Each of a robot's two elbows needs a round cover over its joint drive, 200 a year in all, to keep hands off the housing and cable. Measured back from the drive's output face along its axis, the 72 mm housing ends at 56 mm and the 72 mm plate that holds it at 65, with M3 threads in the plate's rim at 59 mm, at 60° and 240°; the plate's arm, 34 mm wide, leaves at 0°. The forearm's 81 mm disc turns on the output face. With it a plate swings round the cover, its near face 41.5 mm from the axis, and a 3 mm fillet fills the corner between the two. The upper arm's fixed shells surround the cover with an 81.8 mm bore, nothing may stand more than 70 mm behind the face, and the load is no more than a knock.

The cover continues the forearm's disc, so I give it the same 81 mm diameter. It stops 0.8 mm short of the output face and the disc turns free. The fillet between disc and plate would not: it would pass a square front edge at only 0.03 mm, and sintered nylon would rub there. So the outside of that edge has a 1 mm chamfer, which opens the gap to 0.6 mm. The fixed shells have 0.4 mm round the cap.

Sintered nylon suits a cup of this depth, since its wall can stay straight at 2 mm without draft. The closed end lies 68 mm back, with 1 mm inside it to the plate.

The screws go in from the side, into the rim of the plate, so the end face stays plain. The plate's radius is 36 mm and the cover's 40.5. In that 4.5 mm each screw gets 2.3 mm of nylon under its head and a 2 mm recess that hides the head. The last 0.2 mm is play between the plate and the boss under each head: with bosses 72 mm apart, the plate's own diameter, the cap couldn't slide on. The screws then draw the bosses in to the rim.

A slot 35 mm wide, open toward the output, passes the plate's arm as the cap is pushed on from behind. Two shallow grooves, 0.8 wide and 0.5 deep, run round the drum at 22 and 44 mm as seam lines.

CAD program (build123d, mm):

```python
"""Elbow cap. In the frame of the elbow drive."""

import math
from dataclasses import dataclass
from build123d import *

CLEAR = {2: 2.4, 2.5: 2.9, 3: 3.4, 4: 4.5, 5: 5.5, 6: 6.6}  # clearance holes
COVER_PILOT, LEDGE_GAP = 1.2, 0.3  # a rear cover's register; its ledge stays so far off the driver board, which only the stator's posts hold
UP = (Align.CENTER, Align.CENTER, Align.MIN)


@dataclass(frozen=True)
class Drive:
    """One size of joint drive. Its output face is z = 0 and its body lies toward -z; +x is the way its cable leaves."""
    name: str
    od: float
    bolts: tuple  # through bolts: count, size, circle, length, depth of their heads' seat
    tie: float  # length of the two screws that keep the drive shut off the robot
    nose: float  # diameter inside the bolt heads
    proud: float  # output face above the housing
    lip: float  # depth of the seal
    seal: tuple  # shaft, bore
    roller: tuple  # crossed roller bearing: bore, outside, width
    out: tuple  # output screws: count, size, circle, length, grip
    dowel: float
    spigot: float  # output pilot
    gear: float  # length of the reducer
    motor: tuple  # outside, stack, end winding, stator bore, rotor bore, slots
    ball: tuple  # rotor bearings: name, bore, outside, width
    bore: float  # cable passage
    board: tuple  # gap to the windings, thickness, room for parts, width of the ledge, screw
    floor: float  # of the rear cover
    window: float  # rear pilot
    cable: float
    reach: float  # of the board's sockets, from the axis
    leads: tuple  # the stator's tinned leads: diameter, circle, angles of the three phases, angles of the thermistor's two
    tracks: tuple  # encoders: outside of the output's ring, circle of its sensor; bore and outside of the rotor's ring
    stack_pin: tuple  # two dowels through ring, housing and cover into the link: length, angle
    winding: tuple  # torque constant in N m per A of phase amplitude; rated and peak torque
    nose_ball: tuple = None  # a cycloid's eccentric shaft runs in this bearing in the carrier, and in one rotor bearing behind the motor
    eccentric: tuple = None  # that shaft: its bore inside the carrier's bearing, its shank and the bore in it; the z at which the output shaft steps down inside it
    pilot: float = 1.5  # of the registers inside the drive

    roller_top = property(lambda d: -d.proud - d.lip)
    gear_top = property(lambda d: d.roller_top - d.roller[2])
    gear_end = property(lambda d: d.gear_top - d.gear)
    stack_top = property(lambda d: d.gear_end - 0.5 - d.motor[2])
    stack_end = property(lambda d: d.stack_top - d.motor[1])
    board_face = property(lambda d: d.stack_end - d.motor[2] - d.board[0])
    board_back = property(lambda d: d.board_face - d.board[1])
    ledge = property(lambda d: d.board_back - LEDGE_GAP)
    housing_end = property(lambda d: d.ledge - COVER_PILOT)
    length = property(lambda d: d.floor + d.board[2] - d.board_back)
    split = property(lambda d: d.roller_top - round(d.roller[2] * 0.4))  # where output shaft and carrier meet
    hub_top = property(lambda d: d.gear_end - 0.5)
    hub_end = property(lambda d: d.board_face + 3.4)
    rear_ball = property(lambda d: d.hub_end + 1)  # the rear rotor bearing lies so deep in the hub, over its wave spring
    track_face = property(lambda d: d.board_face + 1.5)
    amps = property(lambda d: [round(torque / d.winding[0]) for torque in d.winding[1:]])  # rated, peak
    sun_end = property(lambda d: d.hub_top - round(d.ball[3] * 0.7))
    web = property(lambda d: d.gear_top - 2)  # the carrier's rear face
    shoulder = property(lambda d: d.eccentric[3] if d.eccentric else d.sun_end)  # of the output shaft
    tie_seat = property(lambda d: d.bolts[1] + 0.2 - d.length)
    board_circle = property(lambda d: d.motor[0] - d.board[3])
    dowel_angle = property(lambda d: 360 / d.out[0] * round(d.out[0] / 4))


MEDIUM = Drive("Medium", 72, (6, 3, 66, 55, 6.5), 45, 60, 1, 2.5, (45, 51), (40, 56, 8), (6, 4, 31.5, 16, 4), 3, 18, 13.5,
               (60, 14, 3.5, 42, 33, 18), ("6802", 15, 24, 5), 12.5, (2.2, 1.6, 4.2, 5, 2), 1.5, 44, 4, 10,
               (1.5, 43.6, (62, 132, 202), (-40, -48)), (33.6, 27, 34.6, 40), (47, 15), (0.115, 0.7, 2.1), ("6803", 17, 26, 5), (15.6, 27, 21, -8))


def circle_of(count, diameter, first=None):
    """Points of a bolt circle; unless told, they straddle the x axis, where the cable runs."""
    first = 180 / count if first is None else first
    return [(diameter / 2 * math.cos(a), diameter / 2 * math.sin(a)) for a in (math.radians(first + 360 * k / count) for k in range(count))]


def turned(outline):
    """The half section of a turned piece, from (diameter, z) corners."""
    with BuildSketch(Plane.XZ) as half:
        Polygon(*[(dia / 2, z) for dia, z in outline], align=None)
    return half.sketch


def bores(points, diameter, top, end, plane=Plane.XY, mode=Mode.SUBTRACT):
    """Holes (or, added, bosses) at points of a plane, between two heights above it."""
    with Locations(*[plane.location * Pos(x, y, min(top, end)) for x, y in points]):
        Cylinder(diameter / 2, abs(top - end), align=UP, mode=mode)


def block(x0, x1, y0, y1, z0, z1, plane=Plane.XY, mode=Mode.ADD):
    with Locations(plane.location * Pos((x0 + x1) / 2, (y0 + y1) / 2, (z0 + z1) / 2)):
        Box(abs(x1 - x0), abs(y1 - y0), abs(z1 - z0), mode=mode)


AXIS = [(0, 0)]


def make_ring(bore, outside, top, end):
    with BuildPart() as ring:
        revolve(turned([(bore, top), (outside, top), (outside, end), (bore, end)]), Axis.Z)
    return ring.part


def facing(origin, outward):
    return Plane(origin, z_dir=outward)


def outline(corners):
    """A face through corners (u, v) or (u, v, radius)."""
    with BuildSketch() as face:
        Polygon(*[c[:2] for c in corners], align=None)
        for c in corners:
            if len(c) > 2:
                fillet(face.vertices().sort_by_distance((*c[:2], 0))[0], c[2])
    return face.sketch


WELL = 6.6
WELL_BOSS = 10.5
WELL_GRIP = 2.5
LINE = (0.8, 0.5)  # a seam within one cover: width, depth


def hollow(room, wells, others=()):
    """Takes the room out of a cover, leaving a boss round each screw's well."""
    stays = [Solid.make_cylinder(WELL_BOSS / 2, 90, plane) for plane in wells] + list(others)
    add(room.cut(*stays) if stays else room, mode=Mode.SUBTRACT)
    for plane in wells:
        bores(AXIS, CLEAR[3], -1, WELL_GRIP, plane)
        bores(AXIS, WELL, WELL_GRIP, 90, plane)


def drum(radius, edge, z0, z1, plane=Plane.XY, both=False):
    """A cylinder whose edge at z0, or both, is rounded."""
    corners = [(0, z0), (radius, z0, edge), (radius, z1, edge) if both else (radius, z1), (0, z1)]
    return plane * Solid.revolve((Plane.XZ * outline(corners)).face(), 360, Axis.Z)


ARM_PLATE = 6
ELBOW_Y = 30
ELBOW_DRUM = 40.5
ELBOW_HALF = 38
ELBOW_EAR = 17
ELBOW_SEAMS = (-22, -44)
CAP_WELLS = [facing(Vector(x, y, -MEDIUM.length - ARM_PLATE / 2), (x, y, 0)) for x, y in circle_of(2, MEDIUM.od, 60)]  # in the drive's frame

end = -ELBOW_Y - ELBOW_HALF
with BuildPart() as cap:
    add(drum(ELBOW_DRUM, 3, end, -0.8))
    revolve(turned([(2 * ELBOW_DRUM - 4, 0.2), (2 * ELBOW_DRUM + 2, 0.2), (2 * ELBOW_DRUM + 2, -2.8)]), Axis.Z, mode=Mode.SUBTRACT)  # a 1 mm chamfer, which clears the forearm's fillet
    hollow(drum(ELBOW_DRUM - 2, 1, end + 2, 0), CAP_WELLS)
    for plane in CAP_WELLS:
        bores(AXIS, WELL_BOSS + 1, -1, 0.2, plane)  # the bosses' play over the bracket's plate
    for z in ELBOW_SEAMS:
        add(make_ring(2 * (ELBOW_DRUM - LINE[1]), 2 * ELBOW_DRUM + 2, z + LINE[0] / 2, z - LINE[0] / 2), mode=Mode.SUBTRACT)
    block(20, 45, -ELBOW_EAR - 0.5, ELBOW_EAR + 0.5, end + 2, 0, mode=Mode.SUBTRACT)  # the bracket's way in

result = cap.part
```
